- One pin joins an actuator, a spring and a sensor to the swing lever of a sweeper's side brush.
- Datum: the lever's top face. The lever is 15 mm thick, with a reamed 12 mm hole.
- Below it hangs an actuator eye: bore 10 mm, 20 mm wide, up to 1,000 N across. It must come off for service.
- Above it, two 6.5 mm spring legs clasp the pin from opposite sides, 16 mm apart, at heights of 3.4 and 43.6 mm. One leg at a time presses, with up to 400 N.
- An M8 × 1 proximity switch is held crosswise at 24.7 mm and must be adjustable along its length.
- A steel deck lies 53.7 mm above the datum.
- Wet and gritty; 200 a year.

The three jobs stack along one axis, so the pin is turned from C45 in steps.

- Top: 16 mm, to fill the gap between the spring legs, and 50.7 mm long. It covers the upper leg and stays 3 mm under the deck.
- Middle: 12.04 mm over 14 mm, with a 1 mm taper below it, pressed into the lever. The 16 mm step seats on the lever's top and sets the height. A square lower edge, 0.02 mm proud of the hole all round, would shave the hole and loosen the fit, so the taper starts at 11.8 mm, which enters the hole freely.
- Bottom: 9.94 mm over 20.5 mm for the eye, then an 8 mm groove for a spring clip, so the actuator comes off without tools on the lever.

The upper leg bends the pin most: 400 N × 43.6 mm = 17.4 N·m, or 102 MPa in the 12 mm part. The actuator gives 107 MPa at the 10 mm root. Both are modest for C45.

An M8 × 1 thread crosses the thick part between the two legs. Turning the switch in it sets the sensing gap. Zinc plating keeps off rust.

CAD program (CadQuery, mm):

```python
"""Lever pin. Takes the actuator's eye under the lever, and the spring's legs and the yield switch above it. The lever's top face, the datum, lies at z = 341.3."""

import cadquery as cq

RAIL_LOW = 400
DECK_T = 5
OVERSIZE = 0.04
SWITCH = (8, 40)
SWITCH_Z = 366
BRACKET_TOP = 326
PEG_D = 16
LEVER_T = 15


def stepped(steps, lead=0.5):
    """A turned piece from its steps (diameter, from z, to z), with a lead-in at both ends."""
    points = [(d / 2, z) for d, *ends in steps for z in ends]
    (r0, z0), (r1, z1) = points[0], points[-1]
    profile = [(0, z0), (r0 - lead, z0), (r0, z0 + lead), *points[1:-1], (r1, z1 - lead), (r1 - lead, z1), (0, z1)]
    return cq.Workplane("XZ").polyline(profile).close().revolve(360, (0, 0, 0), (0, 1, 0))


LEVER_TOP, SWING_RAM_Z, PEG_TOP = BRACKET_TOP + 0.3 + LEVER_T, BRACKET_TOP - 10, RAIL_LOW - DECK_T - 3

clip, under = SWING_RAM_Z - 10.2, LEVER_TOP - LEVER_T
pin = stepped([
    (9.94, clip - 3.55, clip - 1.05),
    (8, clip - 1.05, clip),
    (9.94, clip, under),
    (11.8, under),  # the single z starts a taper that leads the press fit into the lever
    (12 + OVERSIZE, under + 1, LEVER_TOP),
    (PEG_D, LEVER_TOP, PEG_TOP),
])
switch_hole = cq.Workplane("XZ").center(0, SWITCH_Z).circle(SWITCH[0] / 2).extrude(PEG_D, both=True)

result = pin.cut(switch_hole)
```
